We need the fixed post on which a drone's folding arm turns. Heights are from the underside of the bottom plate.
- Bottom plate: 0 to 3 mm, hole 7.00 to 7.04 mm. The post must stay fast in it.
- Arm: 3 to 9 mm, same hole, turning by hand.
- Middle plate: from 9 mm, same hole, lowered over the post. Two disc springs sit on it at 11 mm, each 0.9 mm high when free and 0.7 mm when fitted.
- An M5 x 0.8 screw closes the top at 1.5 N m and stops hard on the post. It is 8 mm long, with 1.2 mm of thread run-out under its head.
- A 4 mm hexagon key holds the post from below, where 4 mm of height is free.
- Thrust pulls on it with 119 N.
- Wet, gritty use. Yearly need: 4,000.

The screw must stop where the springs are squeezed correctly: 11 + 2 x 0.7 = 12.4 mm. That is the sleeve's length, and its end face is held to 0.03 mm.

It is turned from 303 stainless, which machines freely and stands rain. Seat, journal, thread and end face are cut in one chucking. The first 2.6 mm is 7.06 mm across and presses into the bottom plate. Above it the journal is 6.9 mm, so the arm turns and the middle plate slides on. A 0.3 mm chamfer leads them over the end.

The M5 thread starts below a 1.6 mm relief, which swallows the screw's run-out and lets its head land on the sleeve. The end ring is 9.1 mm², and about 1,500 N of screw pull puts 165 MPa on it.

The 14 mm head is 3 mm high, bevelled, and spreads the pull on the plate. Its broached socket is 4.05 mm across flats, so a 4 mm key enters easily.

The part in CadQuery (millimetres):

```python
"""Pivot sleeve. Head on z = 0, sleeve toward -z.

Drawn upside down: z = 0 is the underside of the bottom plate, and the brief's heights run toward -z.
The constants that end in _Z are heights above the ground, which lies 9 mm below that underside.
"""

import math
import cadquery as cq

FOOT_T = 12
BOTTOM_T = 3
ARM_T = 6
MIDDLE_T = 3
ARM_Z = FOOT_T
BOTTOM_Z = ARM_Z - BOTTOM_T
MIDDLE_Z = ARM_Z + ARM_T
DECK_Z = MIDDLE_Z + MIDDLE_T
LEAD_IN = 0.3  # chamfer at the sleeve's end, and length of the cone between seat and journal
PIVOT_HOLE = 7
DISC_FREE = 0.9
DISC_SQUEEZE = 0.2  # of each, half its travel: 190 N on the arm; it takes up wear and thin sheets, and the other half leaves room for thick ones
DISC_FITTED = DISC_FREE - DISC_SQUEEZE
DISC_SEAT_DEPTH = 1
DISC_Z = DECK_Z - DISC_SEAT_DEPTH + DISC_FITTED  # where the two meet
HEAD_Z = DISC_Z + DISC_FITTED
HEAD_D, HEAD_TOP_D, HEAD_T, HEAD_LAND = 14, 10, 3, 1.3
SOCKET_AF, SOCKET_DEPTH, SOCKET_MOUTH = 4.05, 2, 4.9  # for a 4 mm hexagon key: 4.02 to 4.095 across flats, as in ISO 4762
SOCKET_PILOT, SOCKET_PILOT_DEPTH = 4.1, 2.2
DRILL_POINT = 140
PIVOT_M, PIVOT_PITCH = 5, 0.8
SLEEVE_D = PIVOT_HOLE - 0.1  # the arm turns on it, and the middle plate slides
SLEEVE_SEAT_D, SLEEVE_SEAT_L = PIVOT_HOLE + 0.06, 2.6  # pressed into the bottom plate
SLEEVE_L = HEAD_Z - BOTTOM_Z  # sets the squeeze of the springs
SLEEVE_THREAD, SLEEVE_DRILLED = 9.3, 10.5
SLEEVE_RELIEF_D, SLEEVE_RELIEF = 5.3, 2 * PIVOT_PITCH  # takes the screw's run-out


def point_depth(d):
    return d / 2 / math.tan(math.radians(DRILL_POINT / 2))


def pivot_head():
    """Half section of a pivot's head, from its axis to its seat on z = 0, with the socket's pilot hole."""
    floor = HEAD_T - SOCKET_PILOT_DEPTH
    return [(0, floor - point_depth(SOCKET_PILOT)), (SOCKET_PILOT / 2, floor), (SOCKET_PILOT / 2, HEAD_T - (SOCKET_MOUTH - SOCKET_PILOT) / 2),
            (SOCKET_MOUTH / 2, HEAD_T), (HEAD_TOP_D / 2, HEAD_T), (HEAD_D / 2, HEAD_LAND), (HEAD_D / 2, 0)]


core = PIVOT_M - PIVOT_PITCH
relief, thread_end, floor = SLEEVE_RELIEF - SLEEVE_L, SLEEVE_THREAD - SLEEVE_L, SLEEVE_DRILLED - SLEEVE_L
sleeve = (
    cq.Workplane("XZ")
    .polyline([
        *pivot_head(), (SLEEVE_SEAT_D / 2, 0), (SLEEVE_SEAT_D / 2, -SLEEVE_SEAT_L), (SLEEVE_D / 2, -SLEEVE_SEAT_L - LEAD_IN),
        (SLEEVE_D / 2, LEAD_IN - SLEEVE_L), (SLEEVE_D / 2 - LEAD_IN, -SLEEVE_L),
        (SLEEVE_RELIEF_D / 2, -SLEEVE_L), (SLEEVE_RELIEF_D / 2, relief), (PIVOT_M / 2, relief), (PIVOT_M / 2, thread_end),
        (core / 2, thread_end), (core / 2, floor), (0, floor + point_depth(core)),
    ])
    .close()
    .revolve(360, (0, 0, 0), (0, 1, 0))
)
socket = (
    cq.Workplane("XY")
    .workplane(offset=HEAD_T)
    .polygon(6, SOCKET_AF / math.cos(math.pi / 6))
    .extrude(-SOCKET_DEPTH)
)

result = sleeve.cut(socket)
```
